Please design the pivot for a ratchet pawl in a hand-operated jack.

The pawl is 20 mm thick with a 16 mm bore, and rocks about 24 degrees. It sits between the two cheeks of an iron fork, whose inner pads are 22.5 mm apart. Both cheeks are bored 16 mm in line. Heights are from the fork's middle plane: the upper cheek has a flat seat, 25 mm in diameter, at +24.5; the lower cheek ends in a flat pad, 28 mm in diameter, at −28. The pivot goes in from above.

When someone leans on the lever, the pawl pushes sideways on the pivot with about 10 kN. Nothing pushes along it but its own weight and knocks. It must come out with hand tools and stand rain. We need 2,000 a year.

A headed pin dropped in from above needs holding only at its lower end. The head is 23 mm across and 3.5 mm high, gently domed, and rests in the 25 mm seat. Below the lower pad a groove with a 12 mm floor takes a standard DIN 6799 clip, with 0.5 mm of end play so that the pin is never pinched. The groove lies outside the cheeks, so it carries no side load.

The shank is 15.8 mm, 0.2 mm under the bores. At 10 kN, shear over two sections is about 25 MPa. Bending governs: 5 kN at roughly 14 mm gives about 180 MPa. 42CrMo4 takes that with plenty left.

It is turned from bar in one piece, with a chamfered tail to find the second cheek, and zinc plated against the rain.

The part in CadQuery (millimetres):

```python
"""Pawl pin. The head's underside is at z = 0."""

import math

import cadquery as cq

YOKE_H = 56
PIN_BORE = 16
RUN_PLAY = 0.2
PIN_HEAD_D = 23
PIN_HEAD_H = 3.5
PIN_SEAT_Z = 24.5
CLIP_GROOVE_D, CLIP_T, PIN_PLAY, PIN_TAIL = 12, 1.3, 0.5, 4  # DIN 6799 12
PIN_GRIP = PIN_SEAT_Z + YOKE_H / 2

r, groove = (PIN_BORE - RUN_PLAY) / 2, -PIN_GRIP - PIN_PLAY

# domed head: the sphere's centre lies on the pin's axis
dome_h = PIN_HEAD_H - 1
dome_r = ((PIN_HEAD_D / 2) ** 2 + dome_h**2) / (2 * dome_h)
dome_x = PIN_HEAD_D / 4
dome_z = PIN_HEAD_H - dome_r + math.sqrt(dome_r**2 - dome_x**2)

result = (
    cq.Workplane("XZ")
    .moveTo(0, PIN_HEAD_H)
    .threePointArc((dome_x, dome_z), (PIN_HEAD_D / 2, 1))
    .lineTo(PIN_HEAD_D / 2, 0)
    .lineTo(r, 0)
    # clip groove
    .lineTo(r, groove)
    .lineTo(CLIP_GROOVE_D / 2, groove)
    .lineTo(CLIP_GROOVE_D / 2, groove - CLIP_T - 0.05)
    .lineTo(r, groove - CLIP_T - 0.05)
    # chamfered tail
    .lineTo(r, groove - PIN_TAIL + 0.5)
    .lineTo(r - 0.5, groove - PIN_TAIL)
    .lineTo(0, groove - PIN_TAIL)
    .close()
    .revolve(360, (0, 0, 0), (0, 1, 0))
)
```
